Under a hopper, bran with live mites drops through two 20 mm ports and has to reach two chutes, with the metering motor hanging between them. Take the hopper's axis and the top of its 4 mm platform as datum, x to the right. The ports are at (35, 39) and (-35, -39). The chutes, 76 x 36 mm inside, start at x = ±83, 63 mm down, and slope 50 degrees. M4 screws pass the platform at ±66.5 both ways. The hopper's floor has a 24 mm boss down to 16 mm and M3 screws at y = ±24; the motor's bracket meets the part 37 mm down with M3 screws at the same places and a 30 mm locating ring, 3 high. The motor's peak torque is 1.2 N m. Only 25 are built a year.

Two skewed funnels, a motor seat and a clamping plate in one piece would need a costly mould, or a good deal of welding in sheet. Printed in PA12 powder, they cost no tooling at this number.

A 164 mm square plate, 4 thick, is clamped under the platform by the four M4 screws. Each funnel opens 37 x 110 mm below its port and narrows to a spigot that enters the chute by 20 mm, with 0.3 mm of play a side. The funnel's lower face falls at about 52 degrees, no flatter than the chute, so bran has no ledge to settle on. The spigot's walls are 2 mm, and the funnel's grow thicker toward the top.

A solid block in the middle carries the motor. Its 24.5 mm bore takes the floor's boss, and a 30.5 mm recess centres the bracket. Brass inserts go into 4 mm holes above and below; the peak torque loads each lower screw with only 1.2 / 0.048 = 25 N.

CAD program (FreeCAD, mm):

```python
"""Splitter. Origin on the platform's top face. Two funnels end in spigots for the chutes; the motor hangs between them."""

import FreeCAD as App
import Part
from FreeCAD import Vector
from math import cos, radians, sin

CLEAR = {3: 3.4, 4: 4.5, 5: 5.5, 6: 6.6, 8: 9}  # clearance holes
TUBE_WALL = 2
DECK_Z = 282
DECK_T = 4
HOPPER_D = 160
BRACKET_BOLT = 14
BRACKET_TURNS = range(45, 360, 90)
FLOOR_BOSS_D = 24
FLOOR_SCREW_Y = 24
INSERT_D = 4
INSERT_HOLE = 7
MOTOR_DOWN = 42
MOUNT, MOUNT_RING = (56, 64, 5), (30, 25, 3)
SPLITTER_SIDE, SPLITTER_T, SPIGOT, SPIGOT_PLAY = 164, 4, 20, 0.3
CHUTE_WIDE, CHUTE_HIGH, CHUTE_SLOPE = 80, 40, 50
CHUTE_X = 83
CHUTE_Z = 219
Z = Vector(0, 0, 1)


def polar(radius, degrees):
    return radius * cos(radians(degrees)), radius * sin(radians(degrees))


def rod(d, z0, z1, at=((0, 0),)):
    return [Part.makeCylinder(d / 2, z1 - z0, Vector(x, y, z0)) for x, y in at]


def funnels(x0, x1, y, z, wall):
    """Both funnels with their spigots, from a rectangle at height z down to the chutes."""
    w, h = wide / 2 - wall, high / 2 - wall
    upper = [Vector(x0, -y, z), Vector(x1, -y, z), Vector(x1, y, z), Vector(x0, y, z)]
    mouth = [Vector(0, -w, -h), Vector(0, -w, h), Vector(0, w, h), Vector(0, w, -h)]
    lower = [CHUTE_PLACE.multVec(p) for p in mouth]
    upper_wire = Part.makePolygon(upper + upper[:1])
    lower_wire = Part.makePolygon(lower + lower[:1])
    funnel = Part.makeLoft([upper_wire, lower_wire], True, True)
    spigot = Part.Face(lower_wire).extrude(CHUTE_PLACE.Rotation.multVec(Vector(SPIGOT, 0, 0)))
    right = funnel.fuse(spigot)
    return [right, right.rotated(Vector(0, 0, 0), Z, 180)]


BRACKET_BOLTS = [polar(HOPPER_D / 2 + BRACKET_BOLT, turn) for turn in BRACKET_TURNS]
CHUTE_PLACE = App.Placement(Vector(CHUTE_X, 0, CHUTE_Z - DECK_Z), App.Rotation(Vector(0, 1, 0), CHUTE_SLOPE))  # the right chute's top end, from the platform
FLOOR_SCREWS = [(0, -FLOOR_SCREW_Y), (0, FLOOR_SCREW_Y)]

top, under, seat = -DECK_T, -DECK_T - SPLITTER_T, MOUNT[2] - MOTOR_DOWN
wide, high = (size - 2 * TUBE_WALL - 2 * SPIGOT_PLAY for size in (CHUTE_WIDE, CHUTE_HIGH))

plate = Part.makeBox(SPLITTER_SIDE, SPLITTER_SIDE, SPLITTER_T, Vector(-SPLITTER_SIDE / 2, -SPLITTER_SIDE / 2, under))
plate = plate.makeFillet(14, [e for e in plate.Edges if abs(e.Length - SPLITTER_T) < 1e-6])
block = Part.makeBox(68, MOUNT[1], under - seat, Vector(-34, -MOUNT[1] / 2, seat))

splitter = plate.fuse(block)
for funnel in funnels(0, 61, 58, under, 0):
    splitter = splitter.fuse(funnel)
splitter = splitter.removeSplitter()
for funnel in funnels(17, 54, 55, top, 2):
    splitter = splitter.cut(funnel)

bores = rod(FLOOR_BOSS_D + 0.5, seat, top)
bores += rod(MOUNT_RING[0] + 0.5, seat, seat + MOUNT_RING[2] + 0.5)
bores += rod(INSERT_D, top - INSERT_HOLE, top, FLOOR_SCREWS)  # heat-set inserts
bores += rod(INSERT_D, seat, seat + INSERT_HOLE, FLOOR_SCREWS)
bores += rod(CLEAR[4], under, top, BRACKET_BOLTS)
for bore in bores:
    splitter = splitter.cut(bore)

result = splitter.removeSplitter()
Part.show(result)
```
